Inside a robot's forearm two small servo motors each drive a toothed belt. Design the piece that holds such a motor and lets the fitter tension its belt.

The motor hangs down through a window in the forearm's floor, and its flange face lies level with the floor's top. Motor axis and floor are the datum. The motor's spigot is 50 mm wide and 3 mm high. Its flange, 60 mm square and 6 mm thick, has four 4.5 mm holes on a 70 mm circle at 45°. The window reaches 40 mm one way along the belt and 34 mm the other, and 32 mm to each side. Four M4 threads in the floor lie at ±48 mm along and ±22 mm across.

The pocket is 77 mm wide, and the pulley starts 13 mm above the floor. Belt pull is up to 200 N; 1 mm of adjustment each way is enough. 2,000 a year.

The motor must hang from a plate that bridges the window and can slide along the belt. A flat plate of S235 does it, laser-cut with its slots and then tapped.

It is 112 × 70 mm. The width bridges the 64 mm window with 3 mm on each side and leaves 3.5 mm each way in the pocket. The 50.5 mm hole takes the motor's spigot. Four M4 threads on the 70 mm circle receive screws from the motor's side, so no nut is needed.

Thickness is 5 mm, which gives the M4 threads enough length in steel. With 4 mm screw heads on top it reaches 9 mm, clear of the pulley at 13 mm.

Four slots, 4.5 mm wide, give 1.5 mm of travel each way. Once set, friction holds the plate: four M4 screws at 4 kN and a friction of 0.15 resist 2.4 kN, against 200 N from the belt.

The model, in FreeCAD:

```python
"""Motor bracket. Slides in its slots to tension the belt"""

import math
import FreeCAD as App
import Part
from FreeCAD import Vector

UP = Vector(0, 0, 1)
CLEAR = {3: 3.4, 4: 4.5, 5: 5.5, 6: 6.6, 8: 9, 10: 11, 12: 13.5, 16: 18}


def ring(circle, count, start=0):
    turns = [math.radians(start + 360 * k / count) for k in range(count)]
    return [(circle / 2 * math.cos(a), circle / 2 * math.sin(a)) for a in turns]


def grid(us, vs):
    return [(u, v) for u in us for v in vs]


WRIST_MOTOR_SPIGOT, WRIST_MOTOR_CIRCLE = 50, 70
BRACKET, BRACKET_SPOTS, BRACKET_SLOT = (112, 70, 5), grid((-48, 48), (-22, 22)), 3
BRACKET_TAPS = ring(WRIST_MOTOR_CIRCLE, 4, 45)


def slot(x, y, length, width, height):
    """A slot along x, centred on a point. length: between the centres of its ends."""
    a, r = length / 2, width / 2
    wire = Part.Wire([
        Part.LineSegment(Vector(x - a, y - r, 0), Vector(x + a, y - r, 0)).toShape(),
        Part.Arc(Vector(x + a, y - r, 0), Vector(x + a + r, y, 0), Vector(x + a, y + r, 0)).toShape(),
        Part.LineSegment(Vector(x + a, y + r, 0), Vector(x - a, y + r, 0)).toShape(),
        Part.Arc(Vector(x - a, y + r, 0), Vector(x - a - r, y, 0), Vector(x - a, y - r, 0)).toShape(),
    ])
    return Part.Face(wire).extrude(UP * height)


length, width, thickness = BRACKET
plate = Part.makeBox(length, width, thickness, Vector(-length / 2, -width / 2, 0))
corners = [e for e in plate.Edges if e.BoundBox.ZLength > thickness / 2]
plate = plate.makeFillet(12, corners)

cutters = [Part.makeCylinder(WRIST_MOTOR_SPIGOT / 2 + 0.25, thickness)]
cutters += [slot(x, y, BRACKET_SLOT, CLEAR[4], thickness) for x, y in BRACKET_SPOTS]
cutters += [Part.makeCylinder(4 / 2, thickness, Vector(x, y, 0)) for x, y in BRACKET_TAPS]

result = plate.cut(cutters)
Part.show(result)
```
